This is the wall of a weatherproof housing for a loader's radio and relays, open toward the body's side plate, where it presses a 12 × 6 mm foam strip down to 4 mm; separate plates will close its top and bottom. From the lower rear of four M6 nuts, in mm forward and up, the others are at (165, 0), (0, 445) and (165, 445), all on a face 255 from the side plate, and the tray that carries them spans -151 to 271 and -18 to 463. Its outer corners are cut off: the face with the nuts spans only -30 to 195, and from 248 off the side plate there the tray slopes back to 198 at its rear end and 218 at its forward end. Between 12 and 433 up, the face with the nuts is open. Six 22 mm devices go at (35, 250), (110, 415), (115, 362), (115, 312), (115, 262) and (70, 192), and a plate with four M4 screws, 124 × 68 apart, at (83, 55); a lifting arm swings past 297 forward, and 60 a year work in rain, dust and vibration.

The wall must wrap the tray, press evenly on the foam and carry the switches. One sheet of 2 mm DC01, laser cut and folded four times, makes rear, front, face and two slanted corners without a seam in the weather.

It runs from -160 to 280. That leaves 7 inside to the tray at each end, and 17 outside to the arm. The two free edges stop 4 from the side plate, which is the squeezed height of the foam. The sheet is 495 high, and the closing plates are welded on above and below.

The sheet lies flat on the tray's face that holds the nuts, so four M6 screws in 6.6 holes pull the box home and set the squeeze without bending it.

Six 22.5 holes take the devices, and four 5.4 holes take pressed-in M4 nuts, since 2 mm of sheet is too thin for a lasting thread. All are cut flat, before folding. Powder coat protects the steel.

The model, in CadQuery:

```python
"""Control box.

X points forward, Y up and Z out from the side plate, whose face lies at Z = 265. The lower rear nut, from which the brief measures, is at X = -205, Y = 803.
"""

import cadquery as cq

CLEAR = {4: 4.5, 6: 6.6, 8: 9, 10: 11, 12: 13.5, 16: 17.5}  # ISO 273, medium
CLINCH = {4: (5.4, 7.9, 2), 6: (8.7, 11, 4)}  # self-clinching nuts: hole, body, height
BODY_Z = 265
SHELF_Y = 762
GUARD_T = 8
PANEL_T = 2
BEND_R = 3  # inside the bends
BOX_PLATE = (-122, 858)
PLATE_PITCH = (124, 68)
BOX_X = (-365, 75)
BOX_Y = (SHELF_Y + GUARD_T + 6, 1275)
BOX_Z = 522
BOX_GASKET_T = 6
BOX_GASKET_SQUEEZE = 2
BOX_RIM = BODY_Z + BOX_GASKET_T - BOX_GASKET_SQUEEZE
BOX_BENDS = [(BOX_X[0], 466), (-245, BOX_Z), (0, BOX_Z), (BOX_X[1], 486)]
TRAY_INSET = 9
TRAY_Y = (BOX_Y[0] + TRAY_INSET, BOX_Y[1] - TRAY_INSET)
BOX_SCREWS = [(x, y) for x in (-205, -40) for y in (TRAY_Y[0] + 18, TRAY_Y[1] - 18)]
STOP_BUTTON, KEY_SWITCH, SOCKET = (-170, 1053), (-95, 1218), (-135, 995)
START_BUTTON, *LAMPS = [(-90, y) for y in (1165, 1115, 1065)]
DEVICE_D = 22  # IEC 60947-5-1 panel devices


def plan(rim):
    """The closed outer plan of the box, down to that rim."""
    return (
        cq.Workplane("XZ", origin=(0, BOX_Y[1] - PANEL_T, 0))
        .polyline([(BOX_X[0], rim), *BOX_BENDS, (BOX_X[1], rim)])
        .close()
    )


length = BOX_Y[1] - BOX_Y[0] - 2 * PANEL_T

# The folded sheet, open at the rim and at both ends
outside = plan(BOX_RIM).extrude(length).edges("|Y and (not <Z)").fillet(BEND_R + PANEL_T)
inside = (
    plan(BOX_RIM - 2 * PANEL_T)  # runs out below the rim
    .offset2D(-PANEL_T, "intersection")
    .extrude(length)
    .edges("|Y and (not <Z)")
    .fillet(BEND_R)
)
shell = outside.cut(inside)

# Holes in the front: screws, panel devices and the plate's clinch nuts
result = (
    shell.faces(">Z")
    .workplane(origin=(0, 0, BOX_Z))
    .pushPoints(BOX_SCREWS)
    .hole(CLEAR[6], PANEL_T)
    .pushPoints([STOP_BUTTON, KEY_SWITCH, START_BUTTON, *LAMPS, SOCKET])
    .hole(DEVICE_D + 0.5, PANEL_T)
    .center(*BOX_PLATE)
    .rarray(*PLATE_PITCH, 2, 2)
    .hole(CLINCH[4][0], PANEL_T)
)
```
